A barrow's plastic wheel turns on a fixed steel sleeve, 20 mm in diameter, and needs a bearing in each end of its hub: 200,000 a year. Measure from the hub's end face. The bore is 25 mm there and narrows by 0.5 degrees a side going in; the wall round it is less than 3 mm of polypropylene, which must not be overstretched. Two notches in the end face, opposite each other, run from the bore out through that wall; they are 4.4 mm wide and 5.4 mm deep. The bearing has to stand 10 mm out of the hub, where a loose spacer 26 mm across takes its side thrust. It carries 480 N at a walking pace, about 0.075 m/s at the sleeve, in grease, with wet cement, frost and hot sun about.

The speed is low, and the pressure over the 20 mm inside the hub is 480 / (20 x 20) = 1.2 MPa, so a plain plastic bush will do. It is acetal, which hardly swells in the wet and so spares the thin hub.

The outside has the same taper as the bore and is 0.1 mm larger, a light push fit. Since that fit may slacken in frost, two lugs 4 mm wide drop into the notches and make the bush turn with the hub. A flange, 31 mm across and 3 mm thick, sets its depth.

The 10 mm nose matches the spacer's 26 mm and lengthens the bearing to 30 mm, which steadies the wheel. The bore is 20.3 mm, for 0.3 mm of play before fitting, and is reamed after moulding because the mould's pin needs draft. The push fit squeezes it by up to about 0.1 mm inside the hub, so at least about 0.2 mm of play is left there. Chamfers of 0.7 mm ease it in.

CAD program (FreeCAD, mm):

```python
"""Bush."""

import math

import FreeCAD as App
import Part
from FreeCAD import Vector

DRAFT = 1
HUB_BORE, HUB_L, OVER_BUSHES = 25, 76, 96  # as on replacement wheels
BORE_DRAFT = 0.5  # the hub's bore and the bushes' outsides have the same taper
SLEEVE_D = 20
BUSH_L, BUSH_FLANGE_D, BUSH_FLANGE_T, BUSH_LEAD = 20, 31, 3, 0.7
BUSH_NOSE = (OVER_BUSHES - HUB_L) / 2
BUSH_PLAY, BUSH_GRIP = 0.3, 0.1  # on the sleeve and in the hub
LUG_W = 4
LUG_L = 5
SPACER_D = 26


def drafted_cylinder(radius, length, draft, direction):
    """A round boss from z = 0 that narrows along direction."""
    end_radius = radius - length * math.tan(math.radians(draft))
    return Part.makeCone(radius, end_radius, length, Vector(0, 0, 0), direction)


def lugs(length, play=0):
    """A drafted bar across the hub's end, under z = 0: the bush's lugs, or with play the hub's notches for them."""
    depth = LUG_L + play
    x, z = (LUG_W + play) / 2, length / 2
    inset = depth * math.tan(math.radians(DRAFT))
    bar = Part.makeWedge(
        -x, 0, -z, -z + inset, -x + inset,
        x, depth, z, z - inset, x - inset,
    )
    # the wedge narrows along y: turn it to point down
    return bar.rotated(Vector(0, 0, 0), Vector(1, 0, 0), -90)


nose = drafted_cylinder(SPACER_D / 2, BUSH_NOSE, DRAFT, Vector(0, 0, 1))
flange = Part.makeCylinder(BUSH_FLANGE_D / 2, BUSH_FLANGE_T)
body = drafted_cylinder((HUB_BORE + BUSH_GRIP) / 2, BUSH_L, BORE_DRAFT, Vector(0, 0, -1))
bore = Part.makeCylinder((SLEEVE_D + BUSH_PLAY) / 2, BUSH_L + BUSH_NOSE, Vector(0, 0, -BUSH_L))

bush = body.multiFuse([nose, flange, lugs(BUSH_FLANGE_D - 1)]).cut(bore).removeSplitter()
bottom = min(bush.Faces, key=lambda face: face.CenterOfMass.z)
bush = bush.makeChamfer(BUSH_LEAD, bottom.Edges)

result = bush
Part.show(result)
```
